Please design the piece that joins a drive wheel to its gearbox shaft. 50 a year, two in each robot.

Datum is the shaft's shoulder, outward positive. The shaft is 40 in diameter and 88 long, with a DIN 6885 key 12 x 8 x 63 centred at 44. An M16 bolt in its end pulls a 60 mm washer inward. The bought wheel has a 12 mm steel web whose inner face belongs at 51. The web has a 64 mm centring bore and four 13.5 mm holes on a 124 circle, for M12 bolts put in from outside. Inside the rim there are 190 mm clear.

Peak torque is 270 N m, in both directions, with about 4 kN of wheel load. The wheel is changed in service and must come off without disturbing the gearbox.

The torque sets the material. 270 N m on a 20 mm radius puts 13.5 kN on the key; over 51 mm of straight flank, 3 mm high, that is 88 MPa. C45 takes this without hardening. The hub is turned from bar, its keyway broached and its holes drilled in a jig, then blackened.

It is 89 long, 1 mm more than the shaft, so the end washer clamps the hub against the shoulder and not the shaft's own end. A flange of 156 x 16 has its face at 51 for the wheel's web. It clears the rim, leaves 10 mm of steel outside the bolt holes, and gives the M12 threads 16 mm.

Beyond the flange a pilot of 63.92 centres the wheel and runs on to the washer. Above the keyway 8.7 mm of wall remain. Four bolts free the wheel, while the hub stays on its shaft.

The model, in CadQuery:

```python
"""Wheel hub."""

import math
import cadquery as cq

KEYS = {40: (12, 8, 5, 3.3)}  # DIN 6885 by shaft: width, height, depth in shaft and hub
SLIP = 0.04  # play of a turned slip fit
LEAD = 1  # lead-in chamfer


def circle_of(diameter, angles, centre=(0, 0)):
    return [(centre[0] + diameter / 2 * math.cos(math.radians(a)), centre[1] + diameter / 2 * math.sin(math.radians(a))) for a in angles]


WHEEL_Y = 448
WHEEL_WEB = 12
WHEEL_HOLES = circle_of(124, (0, 90, 180, 270))
WHEEL_SHAFT_D = 40
WHEEL_HUB_Y = (391, 480)
WHEEL_HUB_D = 64
WHEEL_HUB_FLANGE = (156, 16)


def hub_keyway(bore, length):
    width, _, _, depth = KEYS[bore]
    return cq.Workplane("XY").box(bore / 2 + depth, width, 3 * length, centered=(False, True, True))


length, face = WHEEL_HUB_Y[1] - WHEEL_HUB_Y[0], WHEEL_Y - WHEEL_WEB / 2 - WHEEL_HUB_Y[0]
flange, back, pilot = WHEEL_HUB_FLANGE[0], face - WHEEL_HUB_FLANGE[1], WHEEL_HUB_D - 2 * SLIP

hub = (
    cq.Workplane("XY")
    .circle(WHEEL_HUB_D / 2)
    .extrude(back)
    .faces(">Z")
    .workplane()
    .circle(flange / 2)
    .extrude(WHEEL_HUB_FLANGE[1])
    .faces(">Z")
    .workplane()
    .circle(pilot / 2)
    .extrude(length - face)
    .faces(">Z")
    .workplane()
    .hole(WHEEL_SHAFT_D)
)
hub = hub.faces("<Z or >Z").edges().chamfer(LEAD)
hub = hub.edges("%CIRCLE").edges(cq.selectors.RadiusNthSelector(-1)).chamfer(LEAD)
hub = (
    hub.copyWorkplane(cq.Workplane("XY", origin=(0, 0, face)))
    .pushPoints(WHEEL_HOLES)
    .hole(12, WHEEL_HUB_FLANGE[1])
    .cut(hub_keyway(WHEEL_SHAFT_D, length))
)

result = hub
```
